A patrol robot watches for kerbs and trenches with two small distance sensors under its nose. This part holds one of them and sets its aim. 400 are needed a year.
- The sensor is 40 wide, 22 deep and 12 high and weighs 25 g. Two M3 threads in its underside stand 25.4 apart, 9 behind its front face.
- The middle of its front face lies 118.5 above the ground and 30.5 ahead of the robot's front wall. It looks forwards and 15° down.
- The front wall is upright painted steel, 2.5 thick, and reaches from 71 to 131 above the ground here.
- A thin pan stands across, 31 ahead of the wall, with its top edge 112 above the ground. Nothing may touch it or stand in the sensor's view.
- Outdoors: spray, stones, constant shaking.

The aim matters most: from 118.5 up, 15° meets the ground 118.5 / tan 15° = 442 ahead of the sensor, and each degree of error moves that point by about 30 mm. So the angle is built into one bend, with nothing to slip.

It is a strip of 2.5 mm mild steel, laser cut and bent once, then welded to the wall and painted with it. Steel of the wall's thickness welds without burning through. One leg lies 25 mm up the wall; the other runs 28 mm forwards and falls by 15°.

The shelf is as wide as the sensor, 40, and ends 2 behind its face, so it stays out of the view and 4 clear of the pan. With an inner radius of 2.5, the flat begins just behind the sensor's back edge, so the underside is carried right to the back. Two 3.4 holes take the screws from below.

The model, in CadQuery:

```python
"""Sensor perch. Welded to the front wall, it aims a ground sensor.

z = 0 is the ground, -y is forwards, the wall's front face lies at y = -207.5, and x = 0 is the middle of the perch.
"""

from math import cos, radians, sin, tan
import cadquery as cq

STEEL_T = 2.5
TUB_Y = (-205, 280)
GROUND_EYE, GROUND_DIP, GROUND_SENSOR, PERCH_Z = (118, -238, 118.5), 15, (40, 22, 12), 95
GROUND_SCREWS = [(-12.7, 9), (12.7, 9)]
CLEAR = {3: 3.4, 4: 4.5, 5: 5.5, 6: 6.6, 8: 9}

width, _, height = GROUND_SENSOR
dip = radians(GROUND_DIP)
eye = cq.Plane(origin=(0, *GROUND_EYE[1:]), xDir=(1, 0, 0), normal=(0, -sin(dip), cos(dip)))
wall = TUB_Y[0] - STEEL_T
tip = eye.toWorldCoords((0, 2, -height / 2))
under_tip = eye.toWorldCoords((0, 2, -height / 2 - STEEL_T))

# The bend's corners, before rounding
outer = (wall, tip.z + (wall - tip.y) * tan(dip))
inner = (wall - STEEL_T, outer[1] - STEEL_T * cos(dip) / (1 - sin(dip)))

perch = (
    cq.Workplane("YZ")
    .polyline([
        (wall, PERCH_Z),
        outer,
        (tip.y, tip.z),
        (under_tip.y, under_tip.z),
        inner,
        (wall - STEEL_T, PERCH_Z),
    ])
    .close()
    .extrude(width / 2, both=True)
    .edges(cq.selectors.NearestToPointSelector((0, *outer)))
    .fillet(2 * STEEL_T)
    .edges(cq.selectors.NearestToPointSelector((0, *inner)))
    .fillet(STEEL_T)
)

# Screw holes, square to the sensor's seat
screws = (
    cq.Workplane(eye)
    .workplane(offset=-height / 2)
    .pushPoints(GROUND_SCREWS)
    .circle(CLEAR[3] / 2)
    .extrude(2 * STEEL_T, both=True)
)

result = perch.cut(screws)
```
